Where a robot's cables leave the column they enter a corrugated conduit, 48 mm across. Its end has to be held down on a flat cast pad while the rest flexes with the shoulder, many times a minute for years. Only the conduit's own weight and its flexing pull on it.

Datum: the pad's face and the conduit's centre line above it. The pad is 48 mm long along the conduit and reaches 58 mm to one side of it and 68 to the other. It has two M8 threads, 16 deep, 44 mm either side of the line. The robot's arm swings over this spot, so nothing may stand more than 55 mm above the pad. Coolant mist is normal. We make 400 robots a year.

The conduit must be squeezed, or its flexing would work it loose. A saddle that presses it onto the pad does that with two screws, and its whole profile can be laser-cut from 20 mm aluminium plate. 5052 stands up to coolant mist without paint.

The arch is 47 mm wide and leaves 47 mm above the pad, 1 mm less than the conduit in both directions. Its sides are 10.5 mm thick and its crown 4.5. The top is 51.5 mm above the pad, under the 55 allowed, and the upper corners are cut at 45°.

Two feet, 6 mm thick, reach 54 mm out and rest on the pad. They are drilled 9 mm for the M8 screws, and a screw's head clears the side of the arch by 3.5 mm.

The part in OpenSCAD (millimetres):

```openscad
// Column clamp. A saddle that squeezes the end of the conduit, which runs along z, onto the column's pad.
//
// y points up from the centre of the arch; the pad's face lies at y = -23.5.

$fn = 96;

CONDUIT_D = 48;
CLAMP_BORE = CONDUIT_D - 1;  // every clamp squeezes its conduit

COLUMN_CLAMP_SCREWS = [-44, 44];
SADDLE_FOOT = 6 - CLAMP_BORE / 2;
SADDLE_SIDE = [[54, -CLAMP_BORE / 2], [54, SADDLE_FOOT], [34, SADDLE_FOOT], [34, 12], [18, 28]];
COLUMN_CLAMP_T = 20;

module drilled(d, depth, above = 1) {
    translate([0, 0, -above])
        cylinder(d = d, h = depth + above);
}

module saddle() {
    difference() {
        polygon(concat(
            SADDLE_SIDE,
            [for (i = [len(SADDLE_SIDE) - 1 : -1 : 0]) [-SADDLE_SIDE[i][0], SADDLE_SIDE[i][1]]]
        ));
        hull()
            for (y = [-CLAMP_BORE, 0])
                translate([0, y])
                    circle(d = CLAMP_BORE);
    }
}

difference() {
    linear_extrude(COLUMN_CLAMP_T)
        saddle();
    for (x = COLUMN_CLAMP_SCREWS)
        translate([x, SADDLE_FOOT, COLUMN_CLAMP_T / 2])
            rotate([90, 0, 0])
                drilled(9, 7);
}
```
